A benchtop chromatograph has a 10.4 inch touch screen that leans back 8° between two upright sheet walls. This part ties the screen and its plastic surround to those walls. All positions are from the centre of the display's back, seen from the front.

- Display: 650 g, with four M4 threads on a 75 mm square. Its plugs leave the back 80 mm to the right and 10 to 44 mm below centre.
- Surround: four bosses for 2.9 mm screws end level with the display's back, 122 mm to each side and 70 mm up and down. It is 262 mm wide inside.
- Walls: inner faces 133.9 mm to each side. M4 screws enter each wall 50.9 mm behind and 16.8 mm below the datum, and 106.4 mm behind and 9.0 mm below.
- A switch and a socket 104 mm below centre are wired from behind.
- A finger presses with 1 N.
- 600 a year, for indoor use.

The display's back and the surround's bosses end in one plane, so one flat plate takes both. It is laser-cut from 1.2 mm DC01 steel, bent and zinc plated.

Two legs run back 116 mm to reach the wall screws. They carry the weight on edge: the display's 6.4 N at 83 mm from the screws is 530 N mm, and two legs 45 mm tall have 810 mm³, so it adds less than 1 MPa. Thicker sheet would gain nothing.

The legs stand 258.2 mm apart outside, which passes inside the surround. That leaves 4.8 mm to each wall, so the 7.1 mm holes take pressed-in M4 standoffs that bridge it.

A 56 x 110 mm window lets the display's plugs through, and its twin on the other side saves about 58 g. The plate ends 78 mm below centre, above the switch and socket. Its holes for the surround are 4 mm for 2.9 mm screws, so the surround can be shifted to frame the screen.

CAD program (build123d, mm):

```python
"""Screen bracket.

The origin is the middle of the surround's lower rear edge. Seen from the front, x points right,
y up along the screen and z squarely out of it. The centre of the display's back is at (0, 120, 35).
"""

from math import cos, radians, sin, tan
from build123d import *

X = Vector(1, 0, 0)
Y = Vector(0, 1, 0)
Z = Vector(0, 0, 1)
CUT = Mode.SUBTRACT
CLEAR = {3: 3.4, 4: 4.5, 5: 5.5}
STANDOFF_HOLE = {3: 4.2, 4: 7.1}
HALF = 179
TOP = 548
T = 1.2
BEND_R = 1.5
SETTING_HOLE = 4
SET = T + BEND_R
INNER = HALF - T
WALL_X = 90
ROOF_Z = 362
LEAN = 8
BAY_X, BAY_HALF = (WALL_X - INNER) / 2, (WALL_X + INNER) / 2
WALL = 3
TRAY_D = 272
BEZEL_D = 52
SCREEN_V = 120
DISPLAY = (236, 178, 14)
BEZEL_BOSSES = [(x, SCREEN_V + v) for x in (-122, 122) for v in (-70, 70)]
VESA = [(x, SCREEN_V + v) for x in (-37.5, 37.5) for v in (-37.5, 37.5)]  # VESA 75
SCREEN_BACK, SCREEN_SCREWS, SPACER = BEZEL_D - WALL - DISPLAY[2], [(268, 462), (212, 462)], 6


def at(point, z=Z, x=None):
    return Plane(Vector(point), x_dir=x or (Y if abs(Vector(z).X) > 0.1 else X), z_dir=z).location


def lean(z):
    """The cabinet's y, at height z, of the sloping plane in which the surround's rear edge lies."""
    return TRAY_D + (TOP - z) * tan(radians(LEAN))


BEZEL = at((BAY_X, lean(ROOF_Z), ROOF_Z), (0, cos(radians(LEAN)), sin(radians(LEAN))), -X)
SCREEN_POSTS = [("Screen bracket-1", at((BAY_X + s * (BAY_HALF - SPACER), *p), X * s)) for s in (1, -1) for p in SCREEN_SCREWS]


def rods(points, way, d, length, mode=Mode.ADD):
    with Locations([Plane(Vector(p), z_dir=way).location for p in points]):
        Cylinder(d / 2, length, align=(Align.CENTER, Align.CENTER, Align.MIN), mode=mode)


def holes(points, way, *steps):
    """Holes from the points along a way; each step is a diameter and a depth."""
    for d, depth in steps:
        rods(points, way, d, depth, CUT)


def pierce(places, d, depth=T):
    """Holes through the sheet for the standoffs."""
    with Locations(places):
        Cylinder(d / 2, 2 * depth + 0.2, mode=CUT)


def pad(place, w, h, r, depth, mode=Mode.ADD, taper=0):
    with BuildSketch(Plane(place)) as outline:
        RectangleRounded(w, h, r) if 2 * r < min(w, h) else SlotOverall(max(w, h), min(w, h), rotation=90 * (h > w))
    extrude(outline.sketch, depth, mode=mode, taper=taper)


def window(place, w, h, r, depth=T):
    pad(place * Pos(0, 0, -depth - 0.1), w, h, r, 2 * depth + 0.2, CUT)


def rounded_line(points, r=None):
    """A line through the points with its corners rounded; without a radius, as widely as the legs allow."""
    points = [Vector(p) for p in points]
    end = points[0]
    for a, b, c in zip(points, points[1:], points[2:]):
        before, after = (b - a).normalized(), (c - b).normalized()
        reach = r * tan(radians(before.get_angle(after)) / 2) if r else 0.48 * min((b - a).length, (c - b).length)
        Line(end, b - before * reach)
        TangentArc(b - before * reach, end := b + after * reach, tangent=before)
    Line(end, points[-1])


def folded(plane, points, length, t=T, r=BEND_R):
    """Sheet whose outer face follows the points, turning left at each bend."""
    with BuildSketch(plane) as section:
        with BuildLine():
            rounded_line(points, r + t)
            offset(amount=t, side=Side.LEFT)
        make_face()
    extrude(section.sketch, length, dir=plane.z_dir)


def flange(start, end, inward, up, height):
    """A right-angle flange whose outer corner runs from start to end."""
    plane = Plane(start, x_dir=inward, z_dir=inward.cross(up))
    folded(plane, [(0, height), (0, 0), (SET + 1, 0)], (Vector(end) - Vector(start)).dot(plane.z_dir))


def places(fix, lift=0):
    return [p * Pos(0, 0, lift) for _, p in fix]


half = BAY_HALF - SPACER + T
with BuildPart() as bracket:
    pad(Pos(0, SCREEN_V, SCREEN_BACK - T), 2 * (half - SET), 156, 3, T)
    for s in (-1, 1):
        flange((s * half, 85, SCREEN_BACK), (s * half, 130, SCREEN_BACK), X * -s, -Z, 116)
        window(Pos(s * 80, SCREEN_V, SCREEN_BACK), 56, 110, 8)
    holes([(*p, SCREEN_BACK) for p in VESA], -Z, (CLEAR[4], T))
    holes([(*p, SCREEN_BACK) for p in BEZEL_BOSSES], -Z, (SETTING_HOLE, T))
    pierce([BEZEL.inverse() * p for p in places(SCREEN_POSTS)], STANDOFF_HOLE[4])

result = bracket.part
```
